- Upper case of a micro servo; it also fastens the servo to its frame. Datum: centre of the servo's base, y toward the lead, z up.
- Frame face z 17: two 2 mm screws at y ±13.9. Body within 12.6 wide.
- Middle case below: rim 12.0 x 22.5 at z 17; its lips reach y ±10.1.
- Four 1 mm tapping screws rise to z 22 at x ±4.7, y ±9.95.
- Output line, y 5.25: a 9.7 wheel to z 18.5; above it the output gear, teeth 9.2 across to z 25.25, thrust collar z 25.35, journal 4.9 across above. Horn from z 28.3.
- Gear pin, 1 mm, y -0.45, ends z 26.5; round it a 9.7 wheel to z 17.4, a 9.2 wheel to z 20.4 and a 3.6 pinion to z 25.35.
- Motor pinion, y -6.05, ends z 18.2 and mustn't creep up out of mesh.
- Stall: 26 N on the journal, 0.157 N m into the frame.
- Gears stay visible. 200,000 a year.

The journal's 26 N and the frame screws belong in one piece, so the load doesn't cross a seam. I mould it in transparent ABS, parted at the tabs' underside.

A turret 11.8 mm across covers the output gear, with a 6.2 mm lobe over the pin. The bearing is a 4.98 mm bore from z 25.5 to 27: 26 / (4.9 x 1.5) = 3.5 MPa. The pin's socket is blind, 1.02 mm wide. One core forms both, with the gear room, so their 5.7 mm spacing doesn't depend on how the mould closes.

A peg hangs from the ceiling to z 18.6. The motor pinion can rise only 0.4 mm before it touches.

The tabs are 2.5 mm thick, hollowed 1.3 mm from below to keep the wall even, with a 0.9 mm collar round each 2.1 mm hole. A 1.2 mm slot opens each hole to the tab's end. The case screws bite into 0.8 mm pilots, 5.5 mm deep.

The part in CadQuery (millimetres):

```python
"""Top case."""

import cadquery as cq
from math import radians, sqrt, tan

CASE_W, CASE_L, CASE_CORNER = 12.2, 22.7, 0.65
LOWER_SEAM, UPPER_SEAM, SHOULDER, TURRET_TOP = 5.4, 17, 23.1, 27
WALL = 1.1
DRAFT = 0.5
EDGE = 0.2
INNER_EDGE, POST_BLEND = 0.3, 0.5
TURRET_D, LOBE_D, LOBE_BLEND = 11.8, 6.2, 0.4
PANEL_W, PANEL_L, PANEL_Y, PANEL_CORNER, PANEL_DEPTH = 9, 6.2, -7.1, 0.6, 0.1
GATE_WELL_D, GATE_WELL_DEPTH, GATE_FROM_PIN = 1.3, 0.15, 1.5  # the well that sinks a gate's scar
PANEL_EJECTOR_D, PANEL_EJECTOR_PITCH, PANEL_EJECTOR_Y = 2.5, 5.2, -7.6
SMALL_LEAD_IN = 0.15
BORE_LEAD_IN = 0.1
WHEEL_ROOM_D, TURRET_ROOM_D, LOBE_ROOM_D = 10.1, 9.8, 4.1  # room for the gears
DECK = 16.5
TOP_W = CASE_W - 2 * (UPPER_SEAM - LOWER_SEAM) * tan(radians(DRAFT))
TOP_L = TOP_W + CASE_L - CASE_W
TAB_SPAN, TAB_W, TAB_T, TAB_CORNER = 32.3, 11.8, 2.5, 0.5
TAB_PITCH, TAB_HOLE, TAB_SLOT, TAB_POCKET = 27.8, 2.1, 1.2, 1.3
TAB_COLLAR, EJECTOR_D, EJECTOR_PITCH, EJECTOR_DEPTH = 0.9, 1.5, 7, 0.05
SCREW_PITCH_X = 9.4
SCREW_PITCH_Y = 19.9
POST_D = 2.9
SCREW_PILOT = 0.8
PILOT_DEPTH = 5.5
SCREWS = [(sx * SCREW_PITCH_X / 2, sy * SCREW_PITCH_Y / 2) for sx in (-1, 1) for sy in (-1, 1)]
OUTPUT_Y = CASE_L / 2 - CASE_W / 2
PIN_DISTANCE = 5.7
MOTOR_DISTANCE = 5.6
PIN_Y = OUTPUT_Y - PIN_DISTANCE
MOTOR_Y = PIN_Y - MOTOR_DISTANCE
STAGE_WIDTHS = [0.8, 0.8, 1.7, 4.6]  # gear stages from the motor out
GEAR_SEAT_H = 0.1
WHEEL_GAP = 0.25
GEAR_FEET = [DECK + GEAR_SEAT_H + sum(width + WHEEL_GAP for width in STAGE_WIDTHS[:k]) for k in range(4)]  # the wheels' undersides
BEARINGS_UNDER = 25.5  # thrust face of the top case
KEEPER_D, KEEPER_OFFSET, KEEPER_UNDER = 1.2, 0.5, 18.6  # peg over the motor pinion
JOURNAL_PLAY = 0.08
SOCKET_PLAY = 0.02
PIN_D = 1
PIN_L = 14
PIN_FOOT = 12.5
PIN_HEADROOM = 0.1
PIN_BOSS_D = 3
JOURNAL_D = 4.9
BEARING_BOSS_D = 6.8


def level(z, y=0):
    return cq.Workplane("XY", origin=(0, y, z))


def under(z, y=0):
    """The plane at height z that faces down."""
    return cq.Workplane(cq.Plane(origin=(0, y, z), xDir=(-1, 0, 0), normal=(0, 0, -1)))


def rims(part, z, d):
    """The round edges of diameter d at height z."""
    return part.edges("%CIRCLE").filter(
        lambda e: abs(e.Center().z - z) < 1e-4 and abs(2 * e.radius() - d) < 1e-3
    )


def rounded_rect(width, length, corner):
    return cq.Sketch().rect(width, length).vertices().fillet(corner)


def case_room(width, length):
    """The inside of a case part, between its four screw posts."""
    posts = [cq.Location((x, y, 0), (0, 0, 1), 0 if x > 0 else 180) for x, y in SCREWS]
    return (
        cq.Sketch()
        .rect(width, length)
        .push(posts)
        .circle(POST_D / 2, mode="s")
        .reset()
        .vertices()
        .fillet(POST_BLEND)
    )


ceiling = SHOULDER - PANEL_DEPTH - WALL
case = (
    level(UPPER_SEAM)
    .placeSketch(rounded_rect(TOP_W, TOP_L, CASE_CORNER - (CASE_W - TOP_W) / 2))
    .extrude(SHOULDER - UPPER_SEAM, taper=DRAFT)
    .faces(">Z")
    .edges()
    .fillet(EDGE)
)

# Turret over the output gear, with the lobe over the gear pin
turret_r, lobe_r = TURRET_D / 2, LOBE_D / 2
turret_reach, lobe_reach = turret_r + LOBE_BLEND, lobe_r + LOBE_BLEND  # to the centres of the blends
drop = (PIN_DISTANCE**2 + turret_reach**2 - lobe_reach**2) / (2 * PIN_DISTANCE)
blend_x = sqrt(turret_reach**2 - drop**2)
turret_x, turret_y = blend_x * turret_r / turret_reach, OUTPUT_Y - drop * turret_r / turret_reach
lobe_x, lobe_y = blend_x * lobe_r / lobe_reach, PIN_Y + (PIN_DISTANCE - drop) * lobe_r / lobe_reach
turret = (
    level(SHOULDER - 2 * EDGE)
    .moveTo(turret_x, turret_y)
    .threePointArc((0, OUTPUT_Y + turret_r), (-turret_x, turret_y))
    .tangentArcPoint((-lobe_x, lobe_y), relative=False)
    .threePointArc((0, PIN_Y - lobe_r), (lobe_x, lobe_y))
    .tangentArcPoint((turret_x, turret_y), relative=False)
    .close()
    .extrude(TURRET_TOP - SHOULDER + 2 * EDGE, taper=DRAFT)
    .faces(">Z")
    .edges()
    .fillet(EDGE)
)
case = case.union(turret)
case = case.cut(
    level(SHOULDER - PANEL_DEPTH, PANEL_Y)
    .placeSketch(rounded_rect(PANEL_W, PANEL_L, PANEL_CORNER))
    .extrude(PANEL_DEPTH)
)
case = case.cut(
    level(TURRET_TOP - GATE_WELL_DEPTH, PIN_Y + GATE_FROM_PIN).circle(GATE_WELL_D / 2).extrude(GATE_WELL_DEPTH)
)

# Slotted tabs, cored from below
tabs = (
    level(UPPER_SEAM)
    .placeSketch(rounded_rect(TAB_W, TAB_SPAN, TAB_CORNER))
    .extrude(TAB_T, taper=DRAFT)
    .faces(">Z")
    .edges()
    .fillet(EDGE)
)
case = case.union(tabs)
tab_holes = [(0, -TAB_PITCH / 2), (0, TAB_PITCH / 2)]
slot_y = TAB_PITCH / 2 + TAB_PITCH / 8
keyholes = (
    level(UPPER_SEAM)
    .pushPoints(tab_holes)
    .circle(TAB_HOLE / 2)
    .extrude(TAB_T)
    .union(
        level(UPPER_SEAM)
        .pushPoints([(0, -slot_y), (0, slot_y)])
        .rect(TAB_SLOT, TAB_PITCH / 4)
        .extrude(TAB_T)
    )
)
case = case.cut(keyholes)
pocket_start, pocket_end = (TOP_L - EDGE) / 2, TAB_SPAN / 2 - WALL
pocket_y = (pocket_start + pocket_end) / 2
collars = (
    level(UPPER_SEAM)
    .pushPoints(tab_holes)
    .circle(TAB_HOLE / 2 + TAB_COLLAR)
    .extrude(TAB_POCKET, taper=-DRAFT)
)
pockets = (
    level(UPPER_SEAM)
    .pushPoints([(0, -pocket_y), (0, pocket_y)])
    .rect(TAB_W - 2 * WALL, pocket_end - pocket_start)
    .extrude(TAB_POCKET, taper=DRAFT)
    .cut(collars)
)
case = case.cut(pockets)
case = case.cut(
    level(UPPER_SEAM + TAB_POCKET)
    .rarray(EJECTOR_PITCH, TAB_PITCH, 2, 2)
    .circle(EJECTOR_D / 2)
    .extrude(EJECTOR_DEPTH)
)

# Gear room, scalloped for the wheels
room = (
    level(UPPER_SEAM)
    .placeSketch(case_room(TOP_W - 2 * WALL, TOP_L - 2 * WALL))
    .extrude(ceiling - UPPER_SEAM, taper=DRAFT)
    .faces(">Z")
    .edges()
    .fillet(INNER_EDGE)
)
case = case.cut(room)
for y, d, top in (
    (PIN_Y, WHEEL_ROOM_D, ceiling),
    (OUTPUT_Y, WHEEL_ROOM_D, GEAR_FEET[2] + WHEEL_GAP),
    (PIN_Y, LOBE_ROOM_D, BEARINGS_UNDER),
):
    case = case.cut(level(UPPER_SEAM, y).circle(d / 2).extrude(top - UPPER_SEAM, taper=DRAFT))
turret_room = (
    level(UPPER_SEAM, OUTPUT_Y)
    .circle(TURRET_ROOM_D / 2)
    .extrude(TURRET_TOP - WALL - UPPER_SEAM, taper=DRAFT)
    .faces(">Z")
    .edges()
    .fillet(INNER_EDGE)
)
case = case.cut(turret_room)
case = case.cut(
    level(ceiling, PANEL_EJECTOR_Y)
    .pushPoints([(-PANEL_EJECTOR_PITCH / 2, 0), (PANEL_EJECTOR_PITCH / 2, 0)])
    .circle(PANEL_EJECTOR_D / 2)
    .extrude(EJECTOR_DEPTH)
)

# Peg that keeps the motor pinion from riding up its shaft
case = case.union(
    under(ceiling, MOTOR_Y - KEEPER_OFFSET).circle(KEEPER_D / 2).extrude(ceiling - KEEPER_UNDER, taper=2 * DRAFT)
)

# Output bearing and the pin's socket, in one boss
boss_h = TURRET_TOP - WALL - BEARINGS_UNDER
boss = (
    level(BEARINGS_UNDER, OUTPUT_Y)
    .circle(BEARING_BOSS_D / 2)
    .extrude(boss_h)
    .union(level(BEARINGS_UNDER, (OUTPUT_Y + PIN_Y) / 2).rect(PIN_BOSS_D, PIN_DISTANCE).extrude(boss_h))
)
case = case.union(boss)
case = case.cut(
    level(BEARINGS_UNDER, OUTPUT_Y).circle((JOURNAL_D + JOURNAL_PLAY) / 2).extrude(TURRET_TOP - BEARINGS_UNDER)
)
case = case.cut(
    level(BEARINGS_UNDER, PIN_Y)
    .circle((PIN_D + SOCKET_PLAY) / 2)
    .extrude(PIN_FOOT + PIN_L + PIN_HEADROOM - BEARINGS_UNDER)
)
case = rims(case, BEARINGS_UNDER, JOURNAL_D + JOURNAL_PLAY).chamfer(SMALL_LEAD_IN)
case = rims(case, BEARINGS_UNDER, PIN_D + SOCKET_PLAY).chamfer(BORE_LEAD_IN)
case = case.cut(level(UPPER_SEAM).pushPoints(SCREWS).circle(SCREW_PILOT / 2).extrude(PILOT_DEPTH))
case = rims(case, UPPER_SEAM, SCREW_PILOT).chamfer(SMALL_LEAD_IN)

result = case
```
